The drum stand's height is set by a tube that slides in a fixed one, and this is the sliding tube. Accessory clamps for 19.05 mm tube must fit it.

From its top end down:
- The tilter's socket is 18.80 mm in bore and 24 mm deep. Fully lowered, it rests on the height clamp's liner. A 3 mm spring pin goes through socket and tube, 12.5 mm above the socket's mouth.
- The clamp's top is 22 mm above the fixed tube's top. Its nylon liner has a 19.15 mm bore.
- The fixed tube has a 19.4 mm bore, free for 223 mm down.
- A plastic plug closes your lower end. Its shank will be made to your bore, its head adds 6 mm, and two opposed barbs, 1.8 mm wide and 2.2 mm high, sit 11 mm up.

Allow at least 130 mm of travel with 50 mm still in the fixed tube. Worst bending is 22 N·m at the socket. We need 20,000 a year, bright and smooth to slide.

The length is a sum: 24 mm in the socket, 22 mm of clamp above the fixed tube, 50 mm of overlap, and the travel. At 240 mm it gives 144 mm of travel. Fully lowered, tube and plug reach 200 mm into the fixed tube, inside the 223 mm that is free.

The accessory clamps fix the outside at 19.05 mm. With a 1.2 mm wall, the weakest section is where the top is ground for its socket: 22,000 / 255 mm³ = 86 MPa. Welded S355 tube carries that easily.

The top is ground to 18.83 mm, for a 0.03 mm press, with a lead-in. A 3 mm pin hole, 11.5 mm from the top, is drilled through the socket after pressing. Two opposed 3 mm holes, 11 mm from the bottom, take the plug's barbs.

The tube is polished and chrome-plated, so it slides smoothly in the nylon; the seat stays bare to keep its size.

The model, in CadQuery:

```python
"""Upper tube, upright, with its lower end at z = 0."""

from math import copysign
import cadquery as cq

UPPER_D = 19.05
UPPER_L = 240
UPPER_WALL = 1.2
BARB_Z = 11
UPPER_FIT = 18.8
TIGHT = 0.03
LEAD_IN = 0.3
LEAD_L = 1.5
PIN_D = 3
BASE_SOCKET_END = 56.5
BASE_SEAT = 24
BASE_PIN_Z = -44
TILT_Z = 397.5
UPPER_Z = TILT_Z - BASE_SOCKET_END + BASE_SEAT - UPPER_L
UPPER_ENDS = [(UPPER_L, UPPER_L - BASE_SEAT - 0.3)]


def seat_profile(fit, end, shoulder):
    """Points (r, z) of a seat that is pressed into a bore of that fit, from its lead-in inward."""
    r = (fit + TIGHT) / 2
    return [(r - LEAD_IN, end), (r, end + copysign(LEAD_L, shoulder - end)), (r, shoulder)]


def tube_body(d, wall, length, fit, seats):
    tube = cq.Workplane("XY").circle(d / 2).circle(d / 2 - wall).extrude(length)
    for end, shoulder in seats:
        tube = tube.cut(
            cq.Workplane("XZ")
            .polyline([*seat_profile(fit, end, shoulder), (d, shoulder), (d, end)])
            .close()
            .revolve(360, (0, 0, 0), (0, 1, 0))
        )
    return tube


pins = (
    cq.Workplane("YZ")
    .pushPoints([(0, BARB_Z), (0, TILT_Z + BASE_PIN_Z - UPPER_Z)])
    .circle(PIN_D / 2)
    .extrude(UPPER_D, both=True)
)

result = tube_body(UPPER_D, UPPER_WALL, UPPER_L, UPPER_FIT, UPPER_ENDS).cut(pins)
```
